Please design the upright pin on which a stove door turns. There are two per door, so 3,000 a year.

Take the upper face of its bracket as zero. The bracket is 5 mm mild steel with an 8.0 mm hole, and the pin is welded into it from below. The hinge leaf is 4 mm thick, also with an 8.0 mm hole, and should ride 1 to 3 mm above the bracket so that it doesn't scrape the paint. The door is lifted off for service, with only 12 mm of headroom.

Each pin carries about 55 N of door weight. When someone pushes the open door against its stop, up to 1,500 N acts sideways at the middle of the leaf. The pin gets warm and is stove-painted with the firebox.

A collar does two jobs here: it carries the door's weight, and it holds the leaf off the bracket. I make it 12 mm in diameter and 2 mm thick. The pin above it is 7.8 mm, for 0.2 mm of play, and 9 mm long, so the door lifts clear within the headroom. A 1 mm chamfer helps the leaf find it again.

Below the collar a 7.9 mm spigot fills the bracket's hole and ends flush for the weld. Its root is the critical section. The side load acts 4 mm above it, so 1,500 x 4 / (π x 7.9³ / 32) = 124 MPa, about half the yield of S235.

That steel also welds readily to the bracket. All diameters are turned from bar in one chucking.

CAD program (CadQuery, mm):

```python
"""Hinge pin. Its spigot is welded into the bracket, and the hinge turns on its collar.

Drawn upside down: z points down from the collar's bearing face, so the bracket's upper face is at z = 2.
"""

import cadquery as cq

PLATE = 5
PIN_HOLE = 8
PIN_L = 9
PIN_CHAMFER = 1
COLLAR_D = 12
COLLAR_T = 2
PIN_D, SPIGOT_D = PIN_HOLE - 0.2, PIN_HOLE - 0.1

pin = (
    cq.Workplane("XY")
    .circle(COLLAR_D / 2)
    .extrude(COLLAR_T)
    .faces(">Z")
    .workplane()
    .circle(SPIGOT_D / 2)
    .extrude(PLATE)
    .faces("<Z")
    .workplane()
    .circle(PIN_D / 2)
    .extrude(PIN_L)
    .faces("<Z")
    .edges()
    .chamfer(PIN_CHAMFER)
)

result = pin
```
